- Two of these guide a motor carrier that lifts a pinion out of its rack by 6 mm, and set how deep the teeth mesh.
- Datum: the top of the base plate. The base has a 10 mm pilot, 3 mm deep, with a screw hole through its middle.
- The carrier has a 10 mm reamed bore 68 mm long. In mesh, its underside must rest 9 mm above the datum.
- A bridge plate lies 83 mm above the datum, with a 10 mm pilot 2 mm deep in its underside, also with a screw hole. The rods hold it up.
- In mesh, the drive presses sideways with up to 800 N at the lower end of the carrier's bore and 600 N at the upper.
- Inside a closed case; moved by hand a few times a day. 400 a year.

One turned piece can be guide, stop and pillar together. Stainless bar needs no plating that would alter the sliding fit.

The rod is 9.96 mm in diameter, for 0.04 mm of play in the carrier. A 16 mm collar stands on the base and is 9 mm high, so its upper face sets the pinion's mesh without adjustment. Below it a 2.8 mm spigot enters the 3 mm pilot. It stops short of the bottom, so the collar does the seating. The top ends 85 mm above the base, against the floor of the bridge's pilot.

The lower end is tapped M6 and the upper end M5, and the screws clamp base, rod and bridge into a frame.

Only the rods hold the bridge, so it gives them no support sideways, and each rod stands as a post on the base. The upper side load acts 68 mm above the collar: 600 × 68 = 40.8 N m, on 84 mm³ round the M6 hole, which is 486 MPa. Ordinary 303 stainless yields at about 240 MPa, so a rod of it would bend. The bar is therefore 17-4PH stainless, aged to H1025, which yields at about 1000 MPa. It is bought aged and then turned, so that no heat treatment alters the sliding fit.

At the base the two loads can add up, because the pinion stands in front of the rods and twists the carrier: 600 × 77 + 800 × 9 = 53.4 N m. The collar would tip on its edge, 8 mm from the lower screw, which must therefore hold 6.7 kN: an M5 of class 10.9, tightened to 6 N m, gives only about 6 kN. So the lower thread is M6: a countersunk M6 × 16 of class 10.9, tightened to 12 N m, gives about 10 kN. The base's designer is asked to open the screw hole to 6.6 mm, with a 90° countersink 13.4 mm wide in the underside.

The model, in FreeCAD:

```python
"""Guide rod, of 17-4PH stainless aged to H1025. The carrier comes down on its collar when the pinion is in mesh."""

import math
import FreeCAD as App
import Part
from FreeCAD import Vector

PITCH = {5: 0.8, 6: 1}  # ISO metric coarse
TAP_DRILL = {5: 4.2, 6: 5}
LEAD_IN = 0.4  # chamfer at bores and shaft ends
SLIP = 0.04
POINT = math.tan(math.radians(31))  # a 118 degree drill point, height per radius
DECK = 29
BASE_T = 8
CASE_Z = DECK + BASE_T
CARRIER_Z = (46, 114)
ROD_D = 10
ROD_COLLAR = 16
ROD_SUNK = 3
ROD_TOP_SUNK = 2
CLUTCH_LIFT = 6
BRIDGE_Z = CARRIER_Z[1] + CLUTCH_LIFT
UP = Vector(0, 0, 1)
DOWN = Vector(0, 0, -1)


def revolved(points):
    """The solid of a closed half section, points (r, z), turned about z."""
    outline = [Vector(r, 0, z) for r, z in points]
    face = Part.Face(Part.makePolygon(outline + outline[:1]))
    return Part.makeSolid(face.revolve(Vector(0, 0, 0), UP, 360).Shells[0])


def tapped(at, along, m, length):
    """What the tools of a blind tapped hole take away; it is drilled two pitches deeper than its thread."""
    r = m / 2
    drill_r = TAP_DRILL[m] / 2
    depth = length + 2 * PITCH[m]
    mouth = m + LEAD_IN
    tool = revolved([
        (0, -0.5),
        (mouth / 2 + 0.5, -0.5),
        (r, mouth / 2 - r),
        (r, length),
        (drill_r, length),
        (drill_r, depth),
        (0, depth + drill_r * POINT),
    ])
    tool.Placement = App.Placement(at, App.Rotation(UP, along))
    return tool


def steps(start, *lands):
    """Points (r, z) of a stepped shaft from z = start; lands are (diameter, z where it ends). Both ends get a lead-in."""
    points = []
    for d, to in lands:
        points += [(d / 2, start), (d / 2, to)]
        start = to
    (r0, z0), (r1, z1) = points[0], points[-1]
    first = [(r0 - LEAD_IN, z0), (r0, z0 + LEAD_IN)]
    last = [(r1, z1 - LEAD_IN), (r1 - LEAD_IN, z1)]
    return first + points[1:-1] + last


ROD_TOP = BRIDGE_Z + ROD_TOP_SUNK - CASE_Z
GUIDE_ROD = steps(0.2 - ROD_SUNK, (ROD_D - SLIP, 0), (ROD_COLLAR, CARRIER_Z[0] - CASE_Z), (ROD_D - SLIP, ROD_TOP))
GUIDE_ROD_HOLES = [tapped(Vector(0, 0, 0.2 - ROD_SUNK), UP, 6, 13), tapped(Vector(0, 0, ROD_TOP), DOWN, 5, 10)]  # the lower screw keeps the collar from tipping

rod = revolved(GUIDE_ROD + [(0, ROD_TOP), (0, 0.2 - ROD_SUNK)])
for hole in GUIDE_ROD_HOLES:
    rod = rod.cut(hole)

result = rod
Part.show(result)
```
